Behind the leaning plate of a bar tap, drink lines rise out of the worktop. We need the floor and back of the duct around them, and it must also brace the tap.

Datum: the worktop's surface under the tap's middle; x right, y rearward, z up.
- A gasket lies on the worktop, 1.6 mm thick when seated. The lines pass through it in a 42 x 36 mm opening centred at y = 59. It must be pressed all round.
- Four M3 screws come up through the worktop at x = ±12, y = 32 and 86.
- The plate's rear face leans back 30° from vertical, through (y 24, z 13.7) and (y 94, z 135). Two M4 studs stand out of it at x = ±12, y = 100, z = 146.
- Two side plates, 47 mm apart, close the ends.

Someone may pull the tap's arm forward with 100 N, 244 mm up. The tap then pivots at y = -26. Spills on the worktop must stay out. 100 a year.

The pull makes 24.4 N·m. At the rear screws, 112 mm behind the pivot, that is 218 N upwards. One strip can take it from the plate to the worktop: 1.5 mm 304, 47 mm wide, laser-cut and bent three times.

- The floor runs from y = 24 to 94 on the gasket and presses it all round a 43 x 37 mm opening.
- A front lip rises about 12 mm, nearly to the plate, and keeps spills out.
- The back wall climbs to the plate and turns into a 24 mm tab that lies flat on its rear face. Two 5 mm holes there go over the M4 studs, with play for the bends' tolerance.

Four 4.2 mm holes in the floor take M3 clinch nuts, which the pull draws onto the sheet.

The floor bends most at the rear screws, 6.5 mm from the wall: 218 x 6.5 / 14.5 mm³ = about 100 MPa, half of 304's yield strength.

The part in build123d (millimetres):

```python
"""Rear duct back. Its floor presses the gasket all round the lines' way, and its front lip keeps spills out. Its tab is bolted to the plate, so that the duct stays the tap."""

from math import cos, radians, tan
from build123d import *

RIGHT = (1, 0, 0)
LEFT = (-1, 0, 0)
BACK = (0, 1, 0)
UP = (0, 0, 1)
SIDES = (-1, 1)
CLINCH_HOLE = 4.2  # M3 clinch nuts and standoffs
GASKET_SEATED = 1.6
PLATE_T = 6
PLATE_LEAN = 30
DUCT_W, DUCT_T, DUCT_FRONT, DUCT_BACK, DUCT_FOOT_Z = 50, 1.5, 34, 94, 43
DUCT_SCREW_IN = 8
DUCT_SCREW_X = 12
REAR_DUCT_FRONT = 24
STAY_TAB, STAY_STUD_UP, STAY_HOLE = 24, 15, 5  # the rear duct's tab on the leaning plate
REAR_DUCT_SCREWS = [(s * DUCT_SCREW_X, y) for y in (REAR_DUCT_FRONT + DUCT_SCREW_IN, DUCT_BACK - DUCT_SCREW_IN) for s in SIDES]
WAY_W, WAY_Y, WAY_D = 42, 59, 36  # the lines' way through worktop and plate


def at(origin, z=UP, x=None):
    """A place: its origin, the way its z points and, if it matters, its x."""
    return Plane(origin, x_dir=x or (BACK if z in (LEFT, RIGHT) else RIGHT), z_dir=z).location


def holes(points, d, way=UP, depth=20):
    """Round holes along way, that reach depth to both sides of their points."""
    with Locations(*[at(p, way) for p in points]):
        Cylinder(d / 2, 2 * depth, mode=Mode.SUBTRACT)


def window(point, size, r, plane=Plane.XY, depth=20):
    with BuildSketch(plane) as opening:
        with Locations(point):
            RectangleRounded(*size, r)
    extrude(opening.sketch, amount=depth, both=True, mode=Mode.SUBTRACT)


def bent_line(points, radii):
    """Straights through the points, with a tangent arc at each corner."""
    start = points[0]
    for before, corner, after, radius in zip(points, points[1:], points[2:], radii):
        coming, going = (corner - before).normalized(), (after - corner).normalized()
        setback = radius * tan(radians(coming.get_angle(going)) / 2)
        Line(start, corner - coming * setback)
        start = corner + going * setback
        TangentArc(corner - coming * setback, start, tangent=coming)
    Line(start, points[-1])


def bent_sheet(along, start, end, corners, t, r=None):
    """Sheet t thick, bent at inside radius r (t if left out), from start to end along an axis.
    One of its faces runs through corners, given on the other two axes, with the metal to its left."""
    r = r or t
    face = [Vector(*c) for c in corners]
    ways = [(b - a).normalized() for a, b in zip(face, face[1:])]
    lefts = [Vector(-w.Y, w.X) for w in ways]
    mitres = [lefts[0], *((a + b) / (1 + a.dot(b)) for a, b in zip(lefts, lefts[1:])), lefts[-1]]
    other = [p + m * t for p, m in zip(face, mitres)]
    outside = [a.cross(b).Z > 0 for a, b in zip(ways, ways[1:])]
    plane, way = {"X": (Plane.YZ.offset(start), RIGHT), "Y": (Plane.XZ.offset(-start), BACK), "Z": (Plane.XY.offset(start), UP)}[along]
    with BuildSketch(plane) as section:
        with BuildLine():
            bent_line(face, [r + t * out for out in outside])
            bent_line(other, [r + t * (not out) for out in outside])
            Line(face[0], other[0])
            Line(face[-1], other[-1])
        make_face()
    extrude(section.sketch, amount=end - start, dir=way)


LEAN = tan(radians(PLATE_LEAN))
STRIP_X = DUCT_W / 2 - DUCT_T  # half the width between the duct's sides


def plate_y(z, rear=False):
    """Where the leaning plate's front or rear face is at a height."""
    return DUCT_FRONT + (z - DUCT_FOOT_Z) * LEAN + rear * PLATE_T / cos(radians(PLATE_LEAN))


def plate_z(y, rear=False):
    return (y - plate_y(0, rear)) / LEAN


STAY_Z = plate_z(DUCT_BACK - DUCT_T / cos(radians(PLATE_LEAN)), True)
STAY = Plane((0, DUCT_BACK, STAY_Z), x_dir=RIGHT, z_dir=(0, 1, -LEAN)).location  # the back of the rear duct's tab; its y runs down the slope
STAY_SEATS = [STAY * Pos(s * DUCT_SCREW_X, -STAY_STUD_UP) for s in SIDES]

lip, tab = plate_z(REAR_DUCT_FRONT, True) - 0.2, (STAY * Pos(0, -STAY_TAB)).position
with BuildPart() as strip:
    bent_sheet("X", -STRIP_X, STRIP_X, [(REAR_DUCT_FRONT, lip), (REAR_DUCT_FRONT, GASKET_SEATED), (DUCT_BACK, GASKET_SEATED), (DUCT_BACK, STAY_Z), (tab.Y, tab.Z)], DUCT_T)
    window((0, WAY_Y), (WAY_W + 1, WAY_D + 1), 3)
    holes(REAR_DUCT_SCREWS, CLINCH_HOLE, depth=5)
    with Locations(*STAY_SEATS):
        Cylinder(STAY_HOLE / 2, 4 * DUCT_T, mode=Mode.SUBTRACT)

result = strip.part
```
